Three heavy pieces of a furnace are lifted by crane for assembly and service. Each gets one lifting eye, and the same eye should serve all three. 36 a year.

- Door, about 700 kg. The eye stands on top of its dished head, at radius 930 mm. The head has a straight rim 20 wide, then curves inward with a radius of 150. The eye's middle is 48 from the rim's edge, where the door's flange begins; that flange stands 55 higher than the seat.
- Blower cover, about 70 kg. The eye stands on the edge of a round flange, 22 wide, radius 520.
- Sheet-metal lid, about 50 kg. The eye stands on its flat top.
- All three are of steel.
- The sling's hook needs an opening of at least 45, and must not foul the door's flange.

The door sets the load and the height, and the cover's flange sets the thickness. I cut the lug by laser from 20 mm S235 plate, which just fits on the 22 mm edge.

It is 88 wide and 135 high, with a 46 mm eye centred 92 above the foot. The eye's lower edge is then 69 up, 14 above the door's flange, so the hook passes over it. The top corners are rounded about the eye's centre and leave 20 mm of steel round it. Across the eye, 700 × 9.81 / ((88 − 46) × 20) = 8 MPa.

A straight foot keeps one shape for all three places. It suits the lid, and on the cover's edge it leaves under 2 mm at its ends. The door is the poor fit: 16 mm of the foot lies on the straight rim, and the head falls away by 18 mm at the far end. That gap must be filled in welding before a lift.

The part in CadQuery (millimetres):

```python
"""Sling lug."""

import cadquery as cq

result = (
    cq.Workplane("XY")
    .box(88, 20, 135, centered=(True, True, False))
    .faces(">Z")
    .edges("|Y")
    .fillet(43)
    .cut(cq.Workplane("XZ", origin=(0, 0, 92)).circle(46 / 2).extrude(10, both=True))
)
```
